Six of these links go into each prosthetic socket, 72 a year, in pairs that turn a nut's travel along a screw into a panel's push at right angles to it. Along one straight line each link takes a 3.5 mm trunnion at 0, a 3.5 mm pin at 10 mm and an M3 screw at 20 mm; the first two turn in it, the third clamps it to a rod. There is 2.7 mm of room across its thickness between nut and neighbouring link, and the worst load is 407 N at the trunnion along the screw and 205 N at the far end across it, with the link 27 degrees from the screw, balanced at the middle pin.

Across the link, both end loads come to about 183 N, so it is a beam held at its middle: 183 x 10 = 1,830 N mm, just where the pin hole weakens it.

With a width of 5.5 mm, a thickness of 2.5 and a 3.55 mm hole, the section modulus there is 9.2 mm³, which gives 199 MPa. The pull or push along the link adds 363 / 4.9 = 74 MPa. The total of about 275 MPa is within C45's yield strength but too much for a soft aluminium sheet.

The thickness leaves 0.1 mm of air on each face. The outline is a plain slot shape, laser-cut from sheet. A laser's edge is no bearing, so all three holes are drilled in one jig, which fixes their pitch, and the two that turn are reamed 0.05 mm over their pins. The screw's hole is 3.1 mm. Blackening and grease keep off rust.

The model, in build123d:

```python
"""Long link."""

from build123d import *

LINK = 20  # between the centres of the end holes; the middle pin's hole is halfway
LINK_W = 5.5
LINK_T = 2.5
LINK_PIN = 3.5
PIN_PLAY = 0.05
ROD_SCREW = 3
LONG_HOLES = [(0, LINK_PIN + PIN_PLAY), (LINK / 2, LINK_PIN + PIN_PLAY), (LINK, ROD_SCREW + 0.1)]


def link_outline(length):
    with BuildSketch() as outline:
        with Locations((length / 2, 0)):
            SlotCenterToCenter(length, LINK_W)
    return outline.sketch


holes = LONG_HOLES

with BuildPart() as part:
    extrude(link_outline(holes[-1][0]), amount=LINK_T)
    for x, diameter in holes:
        with Locations((x, 0)):
            Hole(diameter / 2)

result = part.part
```
